Four cables, a bundle about 15 mm across, pass through the hollow, grease-filled reducer that rolls a robot's forearm; a tube must keep grease and cables apart. Take the reducer's output face as zero, plus toward the forearm. The tube turns with the output, whose bore is 31 H7, widened to 34.2 for the first 4 mm to house a 30×2 O-ring. A steel ring with a 28 mm bore, at +14 to +24, holds it. From −37 to −129 an input gear with a 31 mm bore spins round it at up to 1,230 rpm. A fixed lip seal for a 28 mm shaft touches at −132 to −134. Make 1,200 a year.

The tube has five jobs along its 164 mm, and a diameter for each.

- **Front:** 28.04 mm, pressed into the ring, with a 34 mm shoulder behind it that the ring traps.
- **O-ring:** the shoulder reaches 1 mm into the widened bore and closes the seat, leaving 3 mm for the ring.
- **Pilot:** 30.96 mm over 17 mm, so the tube slips into the output by hand.
- **Waist:** 29 mm, which stays 1 mm clear of the spinning gear all round.

The rear end is the seal's track: 28 mm, hardened and ground, as a soft turned surface would wear and leak. A 20° cone down to 25.5 mm leads it through the lip, which can't be seen during assembly.

The 22.2 mm bore is that of a stock C45 tube, so it needs no boring. Its edges are broken 0.8 mm for the cables' sake. The wall under the track is 2.9 mm.

The part in build123d (millimetres):

```python
"""J4 sleeve."""

import math
from dataclasses import dataclass
from build123d import *

LEAD = 0.5  # lead-in chamfer of seats and spigots
PLAY = 0.04  # off the diameter of a pilot or spigot
GRIP = 0.02  # interference of a bearing's journal
FLOAT = 0.5  # end room of a bearing's loose outer ring
GLAND = 1.6


@dataclass(frozen=True)
class Servo:
    """A servo motor with brake and encoder: flange face at z = 0, shaft along +z."""
    frame: float
    length: float
    flange: float
    pilot: float
    pilot_high: float
    circle: float
    screw: int
    shaft: int
    shaft_end: float
    end_screw: int
    watts: int
    torque: float
    top_rpm: int
    grams: int


@dataclass(frozen=True)
class Reducer:
    """A reducer with its own output bearing: the case's seat at z = 0, the output face at z = length."""
    ratio: float
    outer: float
    flange: float
    pilot: float
    pilot_high: float
    nose: float
    nose_end: float
    output: float
    length: float
    back: float
    bore: float
    case_screws: tuple  # count, circle, size
    output_screws: tuple
    dowel: int
    grams: int
    torques: tuple  # N m that it bears: lasting, and in speeding up
    drain: tuple = ()  # radius, angle and bore of the grease way through a hollow unit's carrier


M130 = Servo(130, 172, 12, 110, 5, 145, 8, 22, 55, 8, 1800, 11.5, 3000, 10200)
M60 = Servo(60, 120, 8, 50, 3, 70, 5, 14, 30, 5, 400, 1.27, 5000, 1700)
RV1 = Reducer(36.75, 248, 55, 205, 8, 199, 75, 176, 86, -5, 57, (14, 233, 10), (9, 142, 12), 8, 21000, (980, 2450), (55, -100, 7))
RV4 = Reducer(27, 146, 24, 110, 8, 110, 50, 90, 62, -6, 31, (8, 134, 6), (8, 52, 6), 5, 4600, (98, 245), (38, 150, 4))
WAVE = Reducer(50, 107, 14, 80, 3, 86, 43, 64, 46, 7, 20, (8, 96, 5), (8, 52, 5), 5, 1500, (72, 127))  # a recess is its pilot
WAVE_HUB = (-2, 24.5)  # ends of the wave generator's hub; on J5 the shaft's collar takes the place of its rear part
BEARINGS = {"6813": (65, 85, 10), "6808": (40, 52, 7), "6910": (50, 72, 12), "6902": (15, 28, 7), "699": (9, 20, 6)}
J1_SLEEVE_BORE, J4_SLEEVE_BORE = 47.625, 22.225  # stock tubes
SLEEVE_PILOT, SLEEVE_GLAND = 18, (1, 4)  # depths in the carrier: of a sleeve's slip fit, and of both sides of its O-ring
SLEEVE_RIM = (82, 3)
J1_SEAL, J4_SEAL, J5_SEAL = (55, 72, 8), (28, 40, 6), (20, 35, 6)
SEAL_TRACK, SEAL_CONE, SEAL_LEADS = 20, 20, {55: 4, 28: 2.5, 20: 2}  # ISO 6194-1: what a lead-in takes off a shaft
GROMMET = 12
POST_HIGH = 82
POST_D = 24
POST_COLLAR = (34, 4)
POST_SPIGOT = (28, 46)
TURRET_Z = 263
BOSS_TOP = 362
J1_MODULE, J1_TEETH = 2, (24, 96)
PAD_TOP = 378
J1_WHEEL, J1_FACE = (296, 336), (314, 330)  # heights of the hub and of the teeth
HUB_CENTRE = (20, 7)
BUSH_HEAD = (45, 6)
BUSH_SHANK = 5
BUSH_BORE = 12
NOSE_X, NOSE_R = -218, 77
J4_MOTOR_X = -140
J4_MODULE, J4_TEETH = 1.25, (27, 66)
J4_WHEEL = (18, 43)
J4_FACE = (22, 34)
COLLAR_LONG, COLLAR_WEB, COLLAR_RELIEF = 56, 8, 0.5  # the skirt stays off the elbow, so that the screws clamp the reducer alone
TUBE_FLOOR = 294
TUBE_RING = (62, 28, 10)
TUBE_WEB = TUBE_FLOOR + NOSE_X - RV4.length
BELT_PITCH = 5
PULLEY_TEETH = (25, 25)
PULLEY_WIDE, PULLEY_RIM = 10, (45, 1.9)
FORK_HALF = 90
STUB_PLAY = 0.2  # lets the bearing centre the stub before its screws are tightened
STUB_Y, STUB_PILOT, STUB_FLANGE, STUB_BORE = 68, 74, (96, 5), 42
GUIDE_D = 40
GUIDE_GROMMET = 36
GUIDE_RIM = 2
GUIDE_Y = 72
J5_CASE_Y, CAP_THICK = -92, 6
TILT_BOSS = 55
J6_SPIGOT = 86
FLANGE_D, FLANGE_THICK = 80, 22.5
TOOL_PILOT = 31.5
HOLDER_D, HOLDER_THICK, ROD_D, ROD_END = 63, 6, 16, 42
J1_PINION_END = PAD_TOP - J1_FACE[0] + 1
J4_PINION_END = J4_FACE[1] + 1
MOTOR_PULLEY_END = M60.shaft_end + 0.5
INPUT_END = -28  # of the J5 input shaft, from the reducer's seat
TIP_BEARING = 33  # it runs in the flexspline's bore, and keeps the belt's pull off the wave generator
INPUT_TIP = TIP_BEARING + BEARINGS["699"][2] - 0.5


def sleeve_gland(unit):
    return unit.bore + 2 * GLAND


J5_BEARING_Y = TILT_BOSS - BEARINGS["6910"][2]
GUIDE_SEAT = J5_BEARING_Y - FLOAT - GUIDE_RIM


def outline(plane, points):
    """A polygon; a third number rounds that corner."""
    with BuildSketch(plane) as sketch:
        Polygon(*[point[:2] for point in points], align=None)
        for x, y, *radius in points:
            if radius:
                fillet(sketch.vertices().sort_by_distance((x, y, 0))[0], radius[0])
    return sketch.sketch


def oblong(plane, long, wide):
    with BuildSketch(plane) as sketch:
        SlotOverall(long, wide)
    return sketch.sketch


def turned(profile, plane=Plane.XY, mode=Mode.ADD):
    """Revolves a half section of (radius, height) about the plane's normal."""
    section = outline(Plane(plane.origin, plane.x_dir, -plane.y_dir), profile)
    return revolve(section, Axis(plane.origin, plane.z_dir), mode=mode)


def steps(*rows):
    """One side of a turned section from (diameter, start, end) rows."""
    return [point for d, start, end in rows for point in ((d / 2, start), (d / 2, end))]


def broken(profile, *which, size=LEAD):
    """The section with chamfers at the corners of these numbers."""
    points = []
    for k, point in enumerate(profile):
        if k in which or k - len(profile) in which:
            for other in (profile[k - 1], profile[(k + 1) % len(profile)]):
                share = size / math.dist(point[:2], other[:2])
                points.append((point[0] + (other[0] - point[0]) * share, point[1] + (other[1] - point[1]) * share))
        else:
            points.append(point)
    return points


def machine(cuts):
    """Takes the holes out of the piece that is being built."""
    tools = []
    for cut in cuts:
        if cut.kind == "slot":
            start, end = cut.points
            tools.append(extrude(oblong(Plane((start + end) / 2, end - start, cut.way), (end - start).length + cut.d, cut.d), -cut.depth, mode=Mode.PRIVATE))
        else:
            tool = turned(cut.profile, mode=Mode.PRIVATE)
            tools += [Plane(point, z_dir=cut.way).location * tool for point in cut.points]
    if tools:
        add(tools, mode=Mode.SUBTRACT)


def bush(outside, inside, *chamfers):
    """A half section from rows of (diameter, start, end), low end first; its four end corners are chamfered."""
    outer, inner = steps(*outside), steps(*inside)[::-1]
    points = outer + inner
    ends = [k for k in (0, len(outer) - 1, len(outer), len(points) - 1) if points[k][0]]
    return broken(points, *ends, *chamfers)


def seal_cone(seal):
    """Small diameter and length of the lead-in of a seal's track."""
    return seal[0] - SEAL_LEADS[seal[0]], SEAL_LEADS[seal[0]] / 2 / math.tan(math.radians(SEAL_CONE))


def sleeve_section(unit, seal, bore, long, rim):
    """It slips into the carrier by hand, and a step shuts the O-ring's seat; the far end is the seal's hard, ground track."""
    (tip, cone), (_, shoulder, end) = seal_cone(seal), rim
    outside = steps((seal[0], cone - long, SEAL_TRACK - long), (seal[0] + 1, SEAL_TRACK + 1 - long, -SLEEVE_PILOT - 2),
                    (unit.bore - PLAY, -SLEEVE_PILOT, -SLEEVE_GLAND[0]), (sleeve_gland(unit) - 0.2, -SLEEVE_GLAND[0], shoulder), rim)
    return broken([(tip / 2, -long), *outside, *steps((bore, end, -long))], -3, -2, -1, size=0.8)


def tip_d(module, teeth):
    return module * (teeth + 2)


def pulley_d(teeth):
    return round(teeth * BELT_PITCH / math.pi - 1.14, 2)


J1_PINION_FACE = (PAD_TOP - J1_FACE[1] - 1, J1_PINION_END)
J4_PINION_FACE = (J4_FACE[0] - 1, J4_PINION_END)
MOTOR_PULLEY_FACE = (MOTOR_PULLEY_END - PULLEY_WIDE, MOTOR_PULLEY_END)
INPUT_PULLEY_FACE = (MOTOR_PULLEY_FACE[0] + FORK_HALF + J5_CASE_Y, 0.5 - INPUT_END)
INPUT_BEARING = WAVE_HUB[0] - BEARINGS["6902"][2]
INPUT_LEAD, INPUT_TRACK = seal_cone(J5_SEAL), 1.5  # the lip runs on a hard, ground collar of the shaft, between the two key seats
J6_GLAND = M60.pilot_high + GLAND - CAP_THICK
SECTIONS = {
    "J1 sleeve": sleeve_section(RV1, J1_SEAL, J1_SLEEVE_BORE, BOSS_TOP - 1 - TURRET_Z + RV1.length, (SLEEVE_RIM[0], 0, SLEEVE_RIM[1])),
    "J4 sleeve": sleeve_section(RV4, J4_SEAL, J4_SLEEVE_BORE, J4_MOTOR_X - NOSE_X + RV4.length, (TUBE_RING[1] + 2 * GRIP, TUBE_WEB, TUBE_WEB + TUBE_RING[2])),
    "J1 wheel": bush([(84, J1_WHEEL[0], J1_FACE[0]), (tip_d(J1_MODULE, J1_TEETH[1]), *J1_FACE), (73, J1_FACE[1], J1_WHEEL[1])], [(65, *J1_WHEEL)]),
    "J4 wheel": bush([(44, J4_WHEEL[0], J4_FACE[0]), (tip_d(J4_MODULE, J4_TEETH[1]), *J4_FACE), (54, J4_FACE[1], J4_WHEEL[1])], [(40, *J4_WHEEL)]),
    "J1 pinion": bush([(36, 6, J1_PINION_FACE[0]), (tip_d(J1_MODULE, J1_TEETH[0]), *J1_PINION_FACE)], [(M130.shaft, 6, J1_PINION_END)]),
    "J4 pinion": bush([(26, 4, J4_PINION_FACE[0]), (tip_d(J4_MODULE, J4_TEETH[0]), *J4_PINION_FACE)], [(M60.shaft, 4, J4_PINION_END)]),
    "Stop post": bush([(POST_SPIGOT[0] - PLAY, -POST_SPIGOT[1], 0), (POST_COLLAR[0], 0, POST_COLLAR[1]), (POST_D, POST_COLLAR[1], POST_HIGH)], [(0, -POST_SPIGOT[1], POST_HIGH)]),
    "J4 clamp ring": bush([(TUBE_RING[0], 0, TUBE_RING[2])], [(TUBE_RING[1], 0, TUBE_RING[2])]),
    "Centring bush": bush([(BUSH_HEAD[0] - PLAY / 2, -BUSH_HEAD[1], 0), (HUB_CENTRE[0] + 2.5 * GRIP, 0, BUSH_SHANK)], [(BUSH_BORE, -BUSH_HEAD[1], BUSH_SHANK)]),
    "J5 cable guide": bush([(BEARINGS["6910"][1] - 2 * PLAY, GUIDE_SEAT, GUIDE_SEAT + GUIDE_RIM), (GUIDE_D, GUIDE_SEAT + GUIDE_RIM, GUIDE_Y)],
                           [(GUIDE_GROMMET - 2, GUIDE_SEAT, GUIDE_Y - GROMMET), (GUIDE_GROMMET, GUIDE_Y - GROMMET, GUIDE_Y)]),
    "Collar": bush([(2 * NOSE_R, COLLAR_RELIEF, COLLAR_LONG)], [(RV4.outer + 0.2, COLLAR_RELIEF, RV4.flange), (RV4.nose + 1, RV4.flange, RV4.flange + COLLAR_WEB),
                                                                (RV4.outer + 1, RV4.flange + COLLAR_WEB, COLLAR_LONG)]),
    "Motor pulley": bush([(25, 4, MOTOR_PULLEY_FACE[0] - 2), (PULLEY_RIM[0], MOTOR_PULLEY_FACE[0] - 2, MOTOR_PULLEY_FACE[0]),
                          (pulley_d(PULLEY_TEETH[0]), *MOTOR_PULLEY_FACE)], [(M60.shaft, 4, MOTOR_PULLEY_END)]),
    "Input pulley": bush([(18, -INPUT_BEARING, 12), (28, 12, INPUT_PULLEY_FACE[0] - 2), (PULLEY_RIM[0], INPUT_PULLEY_FACE[0] - 2, INPUT_PULLEY_FACE[0]),
                          (pulley_d(PULLEY_TEETH[1]), *INPUT_PULLEY_FACE)], [(M60.shaft, -INPUT_BEARING, INPUT_PULLEY_FACE[1])]),
    "J5 input shaft": bush([(14 - PLAY / 2, INPUT_END, INPUT_BEARING), (BEARINGS["6902"][0] + GRIP / 2, INPUT_BEARING, WAVE_HUB[0]),
                            (INPUT_LEAD[0], WAVE_HUB[0], INPUT_TRACK - INPUT_LEAD[1]), (J5_SEAL[0], INPUT_TRACK, WAVE.back),
                            (14 - PLAY / 2, WAVE.back, WAVE_HUB[1] - 0.5), (BEARINGS["699"][0] - PLAY / 4, WAVE_HUB[1] - 0.5, INPUT_TIP)], [(0, INPUT_END, INPUT_TIP)]),
    "J5 spacer": bush([(18, WAVE_HUB[1], TIP_BEARING - 2), (12, TIP_BEARING - 2, TIP_BEARING)], [(BEARINGS["699"][0] + 0.1, WAVE_HUB[1], TIP_BEARING)]),
    "J5 bearing cap": bush([(38, INPUT_BEARING - 2, -CAP_THICK), (WAVE.outer, -CAP_THICK, 0), (WAVE.pilot - PLAY, 0, WAVE.pilot_high), (44, WAVE.pilot_high, J5_SEAL[2])],
                           [(24, INPUT_BEARING - 2, INPUT_BEARING), (BEARINGS["6902"][1] + PLAY, INPUT_BEARING, 0), (J5_SEAL[1], 0, J5_SEAL[2])], 2, 5),
    "J5 stub": bush([(BEARINGS["6910"][0] + GRIP, J5_BEARING_Y - STUB_Y, TILT_BOSS - STUB_Y), (57, TILT_BOSS - STUB_Y, -9), (STUB_PILOT - STUB_PLAY, -9, 0),
                     (STUB_FLANGE[0], 0, STUB_FLANGE[1])], [(STUB_BORE, J5_BEARING_Y - STUB_Y, STUB_FLANGE[1])], 4),
    "J6 motor flange": bush([(J6_SPIGOT - 0.1, -CAP_THICK - 2.5, -CAP_THICK), (WAVE.outer, -CAP_THICK, 0), (WAVE.pilot - PLAY, 0, WAVE.pilot_high)],
                            [(81, -CAP_THICK - 2.5, -CAP_THICK), (M60.pilot, -CAP_THICK, J6_GLAND), (M60.pilot - 10, J6_GLAND, WAVE.pilot_high)]),
    "Tool flange": bush([(FLANGE_D, -FLANGE_THICK, 0)], [(WAVE.output, -FLANGE_THICK, -20), (20, -20, -6), (TOOL_PILOT, -6, 0)]),
    "Tool holder": bush([(TOOL_PILOT - PLAY, -4, 0), (HOLDER_D, 0, HOLDER_THICK), (ROD_D - PLAY, HOLDER_THICK, ROD_END)], [(0, -4, ROD_END)], 3),
}
name = "J4 sleeve"
cuts = ()

with BuildPart() as piece:
    turned(SECTIONS[name])
    machine(cuts)

result = piece.part
```
